The jet of a water toy gets its speed here, at the end of the pump's outlet. Measured inward from the outlet's mouth, a conical socket narrows from 4.3 mm to 3.8 mm in diameter over 5 mm; the outlet's end is 7.6 mm across. The pump delivers pulses that peak at 11.4 mL/s, and the jet must leave at 7 m/s or more without asking for over 0.5 bar. A child pushes the part in and pulls it out with wet fingers, and it must stay put with 2 bar behind it when the opening is held shut. Nothing may stand more than 8 mm out from the mouth. The toy sells 100,000 a year.

The orifice comes first. At 11.4 mL/s a 1.3 mm hole gives 8.6 m/s and needs 37 kPa. At 1.5 mm the jet drops to 6.5 m/s, too slow; at 1.0 mm it would take 105 kPa. The passage starts at 2.2 mm, narrows smoothly and ends in 1 mm of straight hole, which keeps the jet together.

I mould it in PP, which is slightly soft and seals on a taper without a ring. The stem has the socket's 1 in 10 taper and is 0.09 mm larger, so it wedges before the shoulder arrives; the head is drawn 0.8 mm off the mouth. No child gets it that far: the outlet is PP too, and the full 0.09 mm of squeeze presses with about 8 MPa on 60 mm², which at a friction of 0.2 takes 120 N to drive in and 70 N to pull out. A push of 25 N stops the head about 1.5 mm off, so it ends 5.9 mm out from the mouth, within the 8 mm. The factory must fit it with the same light push, not press it to the drawn place. With 2 bar behind it the push is about 3 N, which the wedge has to hold; that needs a test.

The head is 10.4 mm across and 4.4 mm long, with eight flutes for wet fingers. One fine pin forms the whole passage, since it only ever narrows toward the tip.

The part in build123d (millimetres):

```python
"""Nozzle."""

import functools
from build123d import *

GRIP = 0.09
OUTLET_X = (-38.4, -44.5)
PORT_D = 3.8
NOZZLE_X, NOZZLE_D, NOZZLE_L, NOZZLE_FLUTES = -45.3, 10.4, 4.4, 8
NOZZLE_STEM, NOZZLE_TAPER, TAPER_L, ORIFICE_D = 5.5, 0.1, 5, 1.3  # the stem wedges in a 1 in 10 cone, with its head standing clear
ON_BASE = (Align.CENTER, Align.CENTER, Align.MIN)


@functools.cache
def make_nozzle():
    """z = 0 is the shoulder; the jet leaves toward +z."""
    r = (PORT_D + GRIP + (TAPER_L + OUTLET_X[1] - NOZZLE_X) * NOZZLE_TAPER) / 2
    tip = r - NOZZLE_STEM * NOZZLE_TAPER / 2
    with BuildPart() as nozzle:
        with BuildSketch(Plane.XZ) as section:
            Polygon((1.1, -NOZZLE_STEM), (tip, -NOZZLE_STEM), (r, 0), (NOZZLE_D / 2, 0),
                    (NOZZLE_D / 2 - 0.08, NOZZLE_L), (ORIFICE_D / 2, NOZZLE_L), (ORIFICE_D / 2, NOZZLE_L - 1), (1, NOZZLE_L - 2.5), align=None)
            fillet(section.vertices().sort_by_distance((NOZZLE_D / 2, NOZZLE_L))[0], 0.7)
        revolve(axis=Axis.Z)
        with PolarLocations(NOZZLE_D / 2 + 0.55, NOZZLE_FLUTES, start_angle=180 / NOZZLE_FLUTES):
            Cone(1, 1.08, NOZZLE_L, align=ON_BASE, mode=Mode.SUBTRACT)
    return nozzle.part


result = make_nozzle()
```
